This open-topped box keeps a gearmotor and a circuit board dry inside a flooded pool robot. With its cover on it must hold 0.5 bar. 40,000 a year.

Millimetres from the robot's datum, z up from the floor:
- Cover: flat face at z 94.5, x −82 to 72, y 20 to 131, over a room x −68 to 58, y 34 to 117. Clearance holes at x −62, −24, 14, 52 with y 24.5 and 126.5; also (−77.5, 75) and (67.5, 58).
- Hull posts: seats at z 33, each 8.3 across inside a rim 2 high, x −48 and 42, y 46 and 88, screwed from below.
- Gearmotor: 36 across, along x at y 97.4, z 75.2, its face at x 53. The 8 mm shaft leaves through an 8 × 16 × 7 lip seal, outer face x 69.
- Motor bracket: rests at z 68, screws at x 46.5, y 50 and 70.
- Board: underside z 57, holes at x −58 and 36, y 40 and 71.

Every hole is a possible leak, so only the shaft passes the wall. All screw holes are blind: those in the feet end 3 mm below the room.

PP with 30 % glass takes up hardly any water and is stiff enough to keep the seal closed. It is injection moulded with 3.5 mm walls.

A 3 mm O-ring lies in a groove 3.9 mm wide and 2.3 mm deep, squeezed by 23 %. At 0.5 bar the cover pulls with 604 N over the ring's area, 60 N on each of ten screws. They stand outside the ring.

Two saddles bored to 36.1 mm line the motor up with its seal, so that the bracket needs no adjustment. The seal's seat is in a boss on the end wall, the only feature that needs a slide.

Ribs brace the bracket's two bosses against the end wall. The core forms the room, the groove and the bosses inside.

The part in CadQuery (millimetres):

```python
"""Motor box. Only the gearmotor's shaft passes its wall; every screw hole is blind."""

import math
import cadquery as cq

DRAFT = 1.0
RIB_DRAFT = 0.6
CORE_DRAFT = 0.55  # where a fit allows no more
REAR_AXLE = (130, 56)
MODULE = 1.5
MOTOR_TEETH, SHAFT_TEETH, PINION_TEETH, RING_TEETH = 25, 27, 19, 57
SHAFT_ANGLE, MOTOR_ANGLE = 220, 106  # each axis as seen from the one before it


def step(start, distance, angle):
    return start[0] + distance * math.cos(math.radians(angle)), start[1] + distance * math.sin(math.radians(angle))


SHAFT_AXIS = step(REAR_AXLE, MODULE * (RING_TEETH - PINION_TEETH) / 2, SHAFT_ANGLE)
MOTOR_AXIS = step(SHAFT_AXIS, MODULE * (MOTOR_TEETH + SHAFT_TEETH) / 2, MOTOR_ANGLE)
BOX_X, BOX_Y, BOX_Z, BOX_WALL = (-68, 58), (34, 117), (45.5, 94.5), 3.5
FLANGE = 14
FLANGE_THICK = 4.2
GROOVE = (1.8, 5.7, 2.3)
BOX_SCREWS = [(x, y) for x in (-62, -24, 14, 52) for y in (BOX_Y[0] - 9.5, BOX_Y[1] + 9.5)] + [(BOX_X[0] - 9.5, 75), (BOX_X[1] + 9.5, 58)]
BOX_FEET, FOOT_Z = [(x, y) for x in (-48, 42) for y in (46, 88)], 33
SEAL_X = 69
GEARMOTOR_D = 36
SADDLES = ((45, -11), (-20, 0))
BRACKET_Z = 68
BRACKET_SCREWS = [(46.5, 50), (46.5, 70)]
SEAL_BORE = 8
SEAL_D = 16
SEAL_WIDTH = 7
BOARD_AT = (-11, 55.5, 57)
BOARD_HOLES = [(x, y) for x in (-47, 47) for y in (-15.5, 15.5)]
SMALL = (2.3, 6.5, 3.3)
MEDIUM = (2.8, 8, 4)


def tan(angle):
    return math.tan(math.radians(angle))


def oblong(u0, u1, v0, v1, z):
    return cq.Workplane("XY", origin=((u0 + u1) / 2, (v0 + v1) / 2, z)).rect(u1 - u0, v1 - v0)


def peg(start, way, length, d, draft=0.0):
    """A round boss or hole from start, d across there and narrowing by its draft."""
    if draft:
        return cq.Solid.makeCone(d / 2, d / 2 - length * tan(draft), length, cq.Vector(start), cq.Vector(way))
    return cq.Solid.makeCylinder(d / 2, length, cq.Vector(start), cq.Vector(way))


def pilot(start, way, depth, size):
    """The hole for a thread-forming screw, with its lead-in."""
    return peg(start, way, depth, size[0] + 0.1, CORE_DRAFT).fuse(peg(start, way, 0.6, size[0] + 1.1, 45))


UP, DOWN, OUT, IN = (0, 0, 1), (0, 0, -1), (1, 0, 0), (-1, 0, 0)


def box_plan(z, grow=0.0):
    return oblong(BOX_X[0] + 5, BOX_X[1] - 5, BOX_Y[0] + 5, BOX_Y[1] - 5, z).offset2D(5 + grow)


def box_room(inset):
    """The inside of the motor box; inset goes into its wall."""
    return box_plan(BOX_Z[1] + 1, inset).extrude(BOX_Z[0] + BOX_WALL - inset - BOX_Z[1] - 1, taper=RIB_DRAFT)


low, high = BOX_Z
y, z = MOTOR_AXIS
board = [(BOARD_AT[0] + u, BOARD_AT[1] + v) for u, v in BOARD_HOLES]

box = box_plan(high - 1, BOX_WALL).extrude(low - high + 1, taper=RIB_DRAFT)
box = box.union(box_plan(high, FLANGE).extrude(-FLANGE_THICK, taper=DRAFT))
for at in BOX_SCREWS:
    box = box.union(peg((*at, high - 1), DOWN, 13, MEDIUM[1], DRAFT))
for at in BOX_FEET:
    box = box.union(peg((*at, low + 1), DOWN, low + 1 - FOOT_Z, MEDIUM[1] + 0.4, DRAFT))
box = box.union(peg((BOX_X[1] + 1, y, z), OUT, SEAL_X - BOX_X[1] - 1, 20.4, DRAFT))
box = box.cut(box_room(0))

# Two saddles that line the gearmotor up with its seal, and bosses for its bracket and the board
for x, top in SADDLES:
    saddle = oblong(x - 1.4, x + 1.4, y - GEARMOTOR_D / 2 - 2.8, BOX_Y[1] + 1, low + 1).extrude(z + top - low - 1, taper=CORE_DRAFT)
    box = box.union(saddle.cut(peg((x - 2, y, z), OUT, 4, GEARMOTOR_D + 0.1)))
for at in board:
    box = box.union(peg((*at, BOARD_AT[2]), DOWN, BOARD_AT[2] - low - 1, SMALL[1] - 0.5, -DRAFT))
for x, v in BRACKET_SCREWS:
    box = box.union(peg((x, v, BRACKET_Z), DOWN, BRACKET_Z - low - 1, SMALL[1], -RIB_DRAFT))
    box = box.union(oblong(x + 2, BOX_X[1] + 1, v - 1.1, v + 1.1, low + 1).extrude(BRACKET_Z - 2 - low - 1, taper=CORE_DRAFT))

groove = box_plan(high - GROOVE[2], GROOVE[1]).extrude(GROOVE[2] + 1)
box = box.cut(groove.cut(box_plan(high - 5, GROOVE[0]).extrude(7)))

box = box.cut(peg((SEAL_X, y, z), IN, SEAL_WIDTH, SEAL_D))
box = box.cut(peg((SEAL_X, y, z), IN, 0.7, SEAL_D + 1.2, 45))
box = box.cut(peg((SEAL_X, y, z), IN, 13, SEAL_BORE + 1))

for at in BOX_SCREWS:
    box = box.cut(pilot((*at, high), DOWN, 12, MEDIUM))
for at in BOX_FEET:
    box = box.cut(pilot((*at, FOOT_Z), UP, 13, MEDIUM))
for at in board:
    box = box.cut(pilot((*at, BOARD_AT[2]), DOWN, 9, SMALL))
for at in BRACKET_SCREWS:
    box = box.cut(pilot((*at, BRACKET_Z), DOWN, 17, SMALL))

result = box
```
